- Yoke that joins a two-wheeled drive bogie to the swivel above it and lets it rock sideways.
- Datum: upright swivel axis; rocker axis crossing it, lengthwise.
- Above: a hub with a 78 mm flange seated 112 mm over the rocker axis, a 50 mm pilot reaching 6 mm down, and eight M5 screws from below on a 65 mm circle.
- Below: a 20 mm rocker shaft; the bogie is 229 mm long over its bush flanges. Shims can fill a gap at each end. A flag locks the shaft with two M5 screws, 30 mm above the axis and 9 mm to each side.
- The bogie's side plates, outer faces at ±72 mm, top 98.4 mm above the axis, must stop against the yoke at 3° of rock.
- A 12 mm stop pin is pressed in 80 mm ahead of the swivel axis; an 8 mm setting pin passes 50 mm to the right and 72 mm behind.
- Turns ±92° within a radius of 180 mm.
- Worst load 4.7 kN upward; 160 a year.

Half the laden vehicle may stand on this piece, so I size the top first. Each leg brings 2.35 kN, 83 mm from the hub flange's edge: 195 Nm. A strip 148 × 10 mm sees 79 MPa; at 6 mm it would see 220, close to the yield of S235.

One laser-cut 10 mm plate bent into a U does the job without welds. Bending isn't exact, so the legs stand 234 mm apart for a bogie of 229 mm. One degree of error moves a leg 1.8 mm at the shaft, and shims take up what is left. The 20 mm shaft holes are reamed in line after bending.

The underside lies 102 mm above the rocker axis, where the side plates meet it at 3°. The width of 148 mm covers their outer faces at ±72. The legs taper to eyes of 22 mm radius, and one leg is tapped for the flag.

The model, in CadQuery:

```python
"""Crown plate. The yoke under the slewing ring; its legs take the rocker shaft.

The origin is on the swivel axis at the floor, 104 mm below the rocker axis; x points right, y ahead.
"""

import math
import cadquery as cq


def polar(radius, angle):
    return radius * math.cos(math.radians(angle)), radius * math.sin(math.radians(angle))


def bolt_circle(diameter, count, start=0):
    return [polar(diameter / 2, start + 360 * k / count) for k in range(count)]


CLEAR = {3: 3.4, 4: 4.5, 5: 5.5, 6: 6.6, 8: 9, 10: 11}  # clearance holes, ISO 273
TIGHT = 0.03  # a pressed pin's interference
END_Y = 102
END_T = 10
ROCK_Z = 104
SHAFT_D = 20
BUSH_FLANGE = 2.5
FLAG_SCREWS = [(9, 30), (-9, 30)]
YOKE_GAP = 2.5
CROWN_Z, CROWN_T, CROWN_X, CROWN_BEND, CROWN_TAPER_Z, EYE_R = 206, 10, 74, 15, 145, 22  # the yoke that the bogie rocks in
CROWN_Y = END_Y + END_T + BUSH_FLANGE + YOKE_GAP
SETTING_HOLE, SETTING_D = (50, -72), 8  # a pin through arm and yoke sets straight ahead, where the encoder is preset to the middle of its turn
HUB_PILOT = 50
INNER_SCREWS = bolt_circle(65, 8, 22.5)
STOP_R = 80
STOP_D = 12

y, top = CROWN_Y + CROWN_T, CROWN_Z + CROWN_T
foot = ROCK_Z - EYE_R

# the bent sheet
inside = (
    cq.Workplane("XY", origin=(0, 0, foot))
    .box(2 * CROWN_X, 2 * CROWN_Y, CROWN_Z - foot, centered=(True, True, False))
    .edges("|X and >Z")
    .fillet(CROWN_BEND)
)
yoke = (
    cq.Workplane("XY", origin=(0, 0, foot))
    .box(2 * CROWN_X, 2 * y, top - foot, centered=(True, True, False))
    .edges("|X and >Z")
    .fillet(CROWN_BEND + CROWN_T)
    .cut(inside)
)

# the legs taper to an eye round the rocker shaft
rise = CROWN_TAPER_Z - ROCK_Z
touch = math.degrees(math.atan2(rise, CROWN_X) - math.acos(EYE_R / math.hypot(CROWN_X, rise)))
eye_x, eye_z = polar(EYE_R, touch)
front = (
    cq.Workplane("XZ")
    .moveTo(-CROWN_X, top)
    .lineTo(-CROWN_X, CROWN_TAPER_Z)
    .lineTo(-eye_x, ROCK_Z + eye_z)
    .threePointArc((0, foot), (eye_x, ROCK_Z + eye_z))
    .lineTo(CROWN_X, CROWN_TAPER_Z)
    .lineTo(CROWN_X, top)
    .close()
    .moveTo(0, ROCK_Z)
    .circle(SHAFT_D / 2)
    .extrude(y, both=True)
)
yoke = yoke.intersect(front)

# holes in the top
for diameter, points in (
    (HUB_PILOT + 0.3, [(0, 0)]),
    (CLEAR[5], INNER_SCREWS),
    (STOP_D - TIGHT, [(0, STOP_R)]),
    (SETTING_D, [SETTING_HOLE]),
):
    yoke = yoke.cut(
        cq.Workplane("XY", origin=(0, 0, CROWN_Z)).pushPoints(points).circle(diameter / 2).extrude(CROWN_T)
    )

# flag screws in the front leg
yoke = yoke.cut(
    cq.Workplane("XZ", origin=(0, y, ROCK_Z)).pushPoints(FLAG_SCREWS).circle(5 / 2).extrude(CROWN_T)
)

result = yoke
```
